- Keeps a brass collar from bearing directly on hard porcelain inside a 33 kV bushing.
- Datum: the stem's axis. The 12 mm stem passes through the cushion.
- Below: the collar's flat top, 28 across. From it two keys stand up beside the stem, 8 wide and 22 over both, and pass on into the porcelain.
- Above: the porcelain's shoulder in a 30 mm bore, with a 14 mm hole for the stem and a keyway 10 wide right across it.
- Height available: no more than 1.5.
- Force: allow 10 kN when the terminal nut is tightened.
- Surrounded by hot mineral oil, which must stay clean; the cushion isn't reached again in service.
- Quantity: 600 a year.

A thin, slightly yielding sheet that lives in hot transformer oil points to pressboard. One stroke of a die cuts the whole outline.

I make it 1 mm thick, enough to even out the turned brass and fired porcelain within the height allowed. The outside is 28 mm, the same as the collar, with 1 mm of play all round in the bore.

The middle has a 12.5 mm hole for the stem and a slot of 22.5 x 8.5 mm for the keys. Both have 0.5 mm of play, so the cushion drops over the keys and can't turn. About 2 mm of board remains outside the slot's corners. That holds the two bearing halves together as one piece for assembly.

The load passes only beside the keyway and the porcelain's hole, on about 315 mm²: 10,000 / 315 = 32 MPa of plain compression.

CAD program (OpenSCAD, mm):

```openscad
// HV stem cushion.

$fn = 96;

bore = 30;
stem = 12;
porcelain_play = 2;
stem_play = 0.5;
stem_cushion_t = 1;
key_w = 8;
key_inset = 3;

d = bore - porcelain_play;

module outline() {
    difference() {
        circle(d = d);
        circle(d = stem + stem_play);
        square([d - 2 * key_inset + stem_play, key_w + stem_play], center = true);
    }
}

linear_extrude(stem_cushion_t) outline();
```
